This plate joins a prosthetic hand's housing to its wrist. Heights are measured down from the housing's foot face, and x and y from the centre.

- Housing: four M2.5 threads at (±10, ±18.7).
- Wrist: a flange pulls up against the plate at 13 mm, centred by a 28.8 mm spigot that enters 1.5 mm. Its union nut is M35 × 0.75, reaches up to 8.5 mm and is tightened to 25 N m. Flange and nut are stainless steel.
- A circuit board of 20.5 mm radius, cut off at y = −8 and 11, hangs from 0.3 to 1.1 mm with its parts downward. The wrist's wires reach it through the centre; three more leads come down from the housing past its straight edges.
- A rubber skin seals here: a 46.6 mm bead just under the foot face, then a 52.4 mm cuff below it.
- A fixture 36 mm across flats holds the hand while the nut is tightened.
- Bending load 15 N m about x; sweat.
- 1,000 a year.

Nearly every interface is round, so I turn the plate from 7075 bar and mill only the square, the board's bay and the screw holes. Bare 7075 pits in sweat, the more so against the wrist's stainless steel, so the finished plate is anodised all over, about 10 µm thick, and sealed. About half of the film grows outward, which adds 4 × 5 = 20 µm to the M35 thread's pitch diameter. The thread is therefore cut to 6g, whose allowance of 22 µm takes that up.

The hollow stub carries the M35 thread. Its thinnest section, from the relief behind the thread to the cone inside, is 1.7 mm. Tightening pulls about 25 / (0.2 × 0.035) = 3.6 kN, which is about 21 MPa over that ring. The 29 mm bore takes the spigot and passes the wires.

The neck is 48 mm, which stretches the skin's bead by 3 %. The flange below it is 53.6 mm and stretches the cuff by 2 %. The bead therefore sits behind a shoulder.

The bay is 43 mm across and 4.4 mm deep, with pads left standing round the four screws. Their heads are let in from below, with 4 mm of metal above them. They are 2.5 mm high and stand 1 mm out of the flange, across the flats at y = ±18, so the fixture must grip the flats at x = ±18. At 15 N m over the 37.4 mm between the rows, each of two screws pulls 200 N.

CAD program (OpenSCAD, mm):

```openscad
// Base plate. z points up, and the housing's foot face lies at z = 56.5.
// Anodised 0.01 thick and sealed after machining; the M35 thread is cut to 6g before.

$fn = 192;
eps = 0.01;

LEAD = 0.3;
STUB_THREAD = 35;
STUB_Z = 43.5;
STUB_BORE = 29;
SQUARE = 36;  // for the holding fixture
SQUARE_R = 21;
SQUARE_Z = 48.5;
FLANGE_R = 26.8;
FLANGE_Z = [51, 53.5];
NECK_R = 24;
FOOT_Z = 56.5;
BAY_R = 21.5;
BAY_Z = 52.1;
FOOT_SCREWS = [for (x = [-10, 10], y = [-18.7, 18.7]) [x, y]];

thread = STUB_THREAD / 2;
bore = STUB_BORE / 2;

// Stub, flange and neck, as a solid of revolution
module body() {
    rotate_extrude()
        polygon([
            [0, STUB_Z],
            [thread - 0.5, STUB_Z],
            [thread, STUB_Z + 0.5],
            [thread, SQUARE_Z - 1.3],
            [thread - 0.6, SQUARE_Z - 1.3],
            [thread - 0.6, FLANGE_Z[0]],
            [FLANGE_R - LEAD, FLANGE_Z[0]],
            [FLANGE_R, FLANGE_Z[0] + LEAD],
            [FLANGE_R, FLANGE_Z[1] - LEAD],
            [FLANGE_R - LEAD, FLANGE_Z[1]],
            [NECK_R, FLANGE_Z[1]],
            [NECK_R, FOOT_Z - LEAD],
            [NECK_R - LEAD, FOOT_Z],
            [0, FOOT_Z]
        ]);
}

// Square with turned corners, under the flange
module fixture_square() {
    translate([0, 0, SQUARE_Z])
        linear_extrude(FLANGE_Z[0] - SQUARE_Z + eps)
            intersection() {
                circle(SQUARE_R);
                square(SQUARE, center = true);
            }
}

// Through bore, chamfered at the stub and widened towards the foot
module stub_bore() {
    rotate_extrude()
        polygon([
            [0, STUB_Z - eps],
            [bore + LEAD + eps, STUB_Z - eps],
            [bore, STUB_Z + LEAD],
            [bore, SQUARE_Z],
            [16.3, SQUARE_Z + 1.8],
            [16.3, FOOT_Z + eps],
            [0, FOOT_Z + eps]
        ]);
}

// for the control board
module bay() {
    translate([0, 0, BAY_Z])
        linear_extrude(FOOT_Z - BAY_Z + eps)
            offset(r = 2.2) offset(delta = -2.2)
                difference() {
                    circle(BAY_R);
                    for (p = FOOT_SCREWS)
                        translate(p) circle(3.5);
                }
}

// Foot screw holes from below the square up to the level floor
module holes(d, floor) {
    for (p = FOOT_SCREWS)
        translate([p[0], p[1], SQUARE_Z - eps])
            cylinder(d = d, h = floor - SQUARE_Z + eps);
}

difference() {
    union() {
        body();
        fixture_square();
    }
    stub_bore();
    bay();
    holes(2.7, FOOT_Z + eps);
    holes(4.8, FLANGE_Z[1] - 1);
}
```
